The battery and motors of a pool robot sit in a dry housing, and this part seals the joint between housing and lid. Datum: the joint face, centred on the housing.

- Groove in the housing's rim: 3.9 mm wide, 2.3 mm deep. The lid closes it with a flat face.
- The groove's centreline runs 0.8 mm outside an octagon with corners at (±94.5, ±12) and (±61, ±50), and has corner radii of 5.8 mm.
- Water pressure 0.25 bar from outside; leak test at 0.5 bar.
- Chlorinated or salted water, 10 to 35 °C.
- The joint may be opened for a new battery.
- 30,000 a year.

A groove 2.3 mm deep suits a round cord of 3 mm: the lid squeezes it by 0.7 mm, or 23%. The cord's section is 7.1 mm² in a groove of 9.0 mm², so 79% is filled and the rubber has somewhere to go when the lid comes down.

EPDM stands chlorinated water well. The ring is moulded endless in the shape of the groove, in a two-plate tool parted at its middle plane. A cut and glued cord would need no tool, but it puts a joint in a seal that must not leak, and it has to be coaxed round eight corners. At 30,000 a year the tool is worth it. The ready-shaped ring lies in the groove by itself while the lid is lowered, and can be lifted out and replaced when the housing is opened.

The part in CadQuery (millimetres):

```python
"""Main seal, not yet squeezed. z = 0 is the cord's middle plane: with the ring on the groove's floor, it lies 0.8 mm below the joint face."""

import cadquery as cq

PANEL_X, PANEL_Y, PANEL_FLAT_X, PANEL_FLAT_Y, PANEL_R = 94.5, 50, 61, 12, 5
CORD = 3
GROOVE_AT = 0.8

PANEL = [(PANEL_X, -PANEL_FLAT_Y), (PANEL_X, PANEL_FLAT_Y), (PANEL_FLAT_X, PANEL_Y), (-PANEL_FLAT_X, PANEL_Y),
         (-PANEL_X, PANEL_FLAT_Y), (-PANEL_X, -PANEL_FLAT_Y), (-PANEL_FLAT_X, -PANEL_Y), (PANEL_FLAT_X, -PANEL_Y)]

# In by the corner radius and out again: the outline grows all round, with round corners.
path = cq.Workplane("XY").polyline(PANEL).close().offset2D(-PANEL_R).offset2D(PANEL_R + GROOVE_AT)
start = cq.Plane(origin=path.val().positionAt(0), normal=path.val().tangentAt(0))

seal = cq.Workplane(start).circle(CORD / 2).sweep(path)

result = seal
```
